Beside one wall of a gantry mill, an energy chain about 90 mm wide and weighing 12 kg/m unrolls along the floor as the bridge travels, and it needs a bed to lie on. Three 50.8 mm wide brackets carry that bed; with the middle bracket as datum they stand at -900, 0 and +900 mm, each with two M6 threads 110 mm apart across the run. The chain's fixed end bracket needs M6 threads on a 110 x 36 mm pattern centred at +1,140 mm, an earth stud needs one at +1,200 mm, 65 mm off the centreline, and the chain touches down as far as -965 mm; hoses lie 115 mm to one side of the centreline beyond +1,405 mm and swing in to the end bracket from there, dust is heavy, our press brake folds 2.5 m, and we build 20 a year.

A plain channel does this: 3 mm DC01, 200 mm wide, with sides 70 mm high that keep the chain from wandering off its bed. It is 2,260 mm long, from -980 to +1,280 mm, so the chain always touches down inside it, and one stroke of the brake makes each of its two bends.

Strength isn't the limit. Chain at 0.12 N/mm over 900 mm bends the channel by less than 2 MPa.

The sheet is too thin for a good M6 thread, so the end bracket and earth stud get clinch nuts in 8.7 mm holes. The six fixing holes are 7.5 mm, which gives each M6 screw 0.75 mm each way. Brackets welded by tape measure can stray 2 mm in 900 mm, so screw all three to a drilled template before they are welded to the wall.

CAD program (CadQuery, mm):

```python
"""X trough. y = 0 is the middle of its length, so the middle bracket, the brief's datum, is at y = -150; z = 0 is the underside."""

import cadquery as cq


def row(count, pitch, middle=0):
    """Evenly spaced stations about a middle."""
    return [middle + (k - (count - 1) / 2) * pitch for k in range(count)]


def corners(width, height, middle=(0, 0)):
    """The four corners of a rectangular pattern."""
    return [(a, b) for a in row(2, width, middle[0]) for b in row(2, height, middle[1])]


THIN, SHEET, HEAVY = 1.52, 1.9, 3.04  # sheet gauges
LIGHT = 6.35
BEND_R = {THIN: 2, SHEET: 2, HEAVY: 3, LIGHT: 8}  # inside bend radii
LOOSE = {6: 7.5, 8: 10}  # loose screw holes in sheet, by thread
CLINCH = {4: (5.4, 7.9, 2), 6: (8.7, 11, 4)}  # hole, body, height
BRACKET_SCREWS = (285, 395)
BRACKET_SPAN = BRACKET_SCREWS[1] - BRACKET_SCREWS[0]
TROUGH_W, TROUGH_H = 200, 70
X_TROUGH_L = 2260
X_BRACKETS = row(3, 900, -150)
TROUGH_EARTH = (65, 1050)
CHAIN_SCREWS = corners(110, 36)
X_CHAIN_Y = 990
TROUGH_NUTS = [(a, X_CHAIN_Y + b) for a, b in CHAIN_SCREWS] + [TROUGH_EARTH]


def about(size):
    return -size / 2, size / 2


inside = (
    cq.Workplane("XY", origin=(0, 0, HEAVY))
    .box(TROUGH_W - 2 * HEAVY, X_TROUGH_L, TROUGH_H - HEAVY, centered=(True, True, False))
    .edges("|Y and <Z")
    .fillet(BEND_R[HEAVY])
)

trough = (
    cq.Workplane("XY")
    .box(TROUGH_W, X_TROUGH_L, TROUGH_H, centered=(True, True, False))
    .edges("|Y and <Z")
    .fillet(BEND_R[HEAVY] + HEAVY)
    .cut(inside)
)

bracket_holes = (
    cq.Workplane("XY")
    .pushPoints([(x, y) for x in about(BRACKET_SPAN) for y in X_BRACKETS])
    .circle(LOOSE[6] / 2)
    .extrude(HEAVY)
)
nut_holes = cq.Workplane("XY").pushPoints(TROUGH_NUTS).circle(CLINCH[6][0] / 2).extrude(HEAVY)

result = trough.cut(bracket_holes).cut(nut_holes)
```
